- Belt-side hub of a conveyor roller: joins tread, tube, pulley and bearing. 200 a year.
- Datum: the tread's mid-plane; plus is outward.
- Tread: 125 outside, 60 wide. Usually polyurethane moulded onto the hub; on one roller in five a pressed steel ring, bore 109.9, which earths the skid through the hub and its bearing.
- The tyre mould centres on a 75 mm spigot between +30 and +36.
- Tube: seat 42.06 in diameter, ending at +8. It must pull off again for service.
- Bearing: 62 × 16, inner face at +15, outer ring turning, held by a DIN 472 ring.
- A fixed 30 mm shaft passes through.
- Pulley: sits against the face at −30, with a 50 mm register and six M6 on a 66 mm circle.
- Load 2,450 N on the tread; torque up to 165 Nm. Indoors.

Everything on this hub must run true to the bearing, so it is one turned piece of S235. Bearing seat and tread seat are cut in one chucking.

The rim is 110 in diameter and 60 wide, which leaves a 7.5 mm tyre. Three grooves, 3 wide and 1 deep, key the tyre, and a phosphate coat takes its primer. The steel ring presses on the same rim with 0.1 mm; hubs for it stay bare, because phosphate conducts poorly and they earth the skid.

The tube's bore is 42, a 0.06 mm press with no weld, so the hub comes off again. The bearing seat is 61.98, tight because the outer ring turns; the bearing needs extra internal clearance for it. A 65 mm groove takes the retaining ring. Between the two seats a 36 mm way clears the shaft by 3 mm.

The pulley centres on a 49.9 spigot, 4 long, and its screws go into M6 threads 14 deep.

The part in CadQuery (millimetres):

```python
"""Drive hub. z = 0 is the tread's middle; +Z points outward."""

import cadquery as cq

PITCH = {4: 0.7, 5: 0.8, 6: 1, 8: 1.25, 10: 1.5, 12: 1.75, 16: 2}
LEAD_IN = 1
SKID_TRACK = 800
TREAD_W, CORE_D = 60, 110
KEYING_ZS, KEYING_W, KEYING_D = (-18, 0, 18), 3, CORE_D - 2  # each tyre is cast on its core and into these grooves
TREAD_Y = SKID_TRACK / 2
BEARING_GRIP = 0.02
TUBE_L = 816
SEAT_D = 42  # the hubs are pressed on the tube, and pull off again for a new pulley, flange or tyre
BEARING_D, BEARING_W, BEARING_SEAT = 62, 16, 15  # 6206; its seat lies this far out from the tread's middle
CLIP_D = 65
CLIP_GROOVE = 2.15
SPIGOT_D, PILOT_D, PILOT_L = 75, 50, 4
DISC_T = 6
HUB_TAP = 14
PULLEY_PCD = 66
PULLEY_SCREWS = 6


def outside(d, z0, z1, edge=LEAD_IN):
    """Radius and height along a chamfered diameter."""
    return [(d / 2 - edge, z0), (d / 2, z0 + edge), (d / 2, z1 - edge), (d / 2 - edge, z1)]


def inside(d, z0, z1, edge=LEAD_IN):
    """Radius and height along a bore with a lead-in at each mouth."""
    return [(d / 2 + edge, z0), (d / 2, z0 + edge), (d / 2, z1 - edge), (d / 2 + edge, z1)]


def hub_bore(z0):
    """Tube socket, shaft way and bearing seat."""
    socket, mouth = TUBE_L / 2 - TREAD_Y, TREAD_W / 2 + DISC_T
    return [*inside(SEAT_D, z0, 0)[:2], (SEAT_D / 2, socket), (18, socket), (18, BEARING_SEAT - 3), (27, BEARING_SEAT - 3), (27, BEARING_SEAT), ((BEARING_D - BEARING_GRIP) / 2, BEARING_SEAT),
            *inside(BEARING_D - BEARING_GRIP, 0, mouth, 0.8)[2:]]


def hub_outside(pilot_d, pilot_l):
    half = TREAD_W / 2
    return [*outside(pilot_d, -half - pilot_l, 0, 0.5)[:2], (pilot_d / 2, -half), *outside(CORE_D, -half, half, 0.5), (SPIGOT_D / 2 - 0.05, half), *outside(SPIGOT_D - 0.1, 0, half + DISC_T, 0.5)[2:]]


def turn(outer, inner):
    """Revolves the half section between two profiles about Z."""
    return cq.Workplane("XZ").polyline([*outer, *inner[::-1]]).close().revolve(360, (0, 0, 0), (0, 1, 0))


def blind_thread(d, depth):
    """Tapped hole, drilled three pitches deeper."""
    core, deep = (d - PITCH[d]) / 2, depth + 3 * PITCH[d]
    return turn([(d / 2, 0), (d / 2, depth), (core, depth), (core, deep), (0, deep + 0.6 * core)], [(0, 0)])


def ring_grooves(zs, w, d):
    """Grooves about Z, down to diameter d."""
    return cq.Workplane("XZ").pushPoints([(d / 2 + 1, z) for z in zs]).rect(2, w).revolve(360, (0, 0, 0), (0, 1, 0))


clip_groove = cq.Workplane("XY", origin=(0, 0, BEARING_SEAT + BEARING_W)).circle(CLIP_D / 2).extrude(CLIP_GROOVE)

thread = blind_thread(6, HUB_TAP).val()
pulley_screws = (
    cq.Workplane("XY", origin=(0, 0, -TREAD_W / 2))
    .polarArray(PULLEY_PCD / 2, 0, 360, PULLEY_SCREWS)
    .eachpoint(lambda loc: thread.moved(loc))
)

result = (
    turn(hub_outside(PILOT_D - 0.1, PILOT_L), hub_bore(-TREAD_W / 2 - PILOT_L))
    .cut(ring_grooves(KEYING_ZS, KEYING_W, KEYING_D))
    .cut(clip_groove)
    .cut(pulley_screws)
)
```
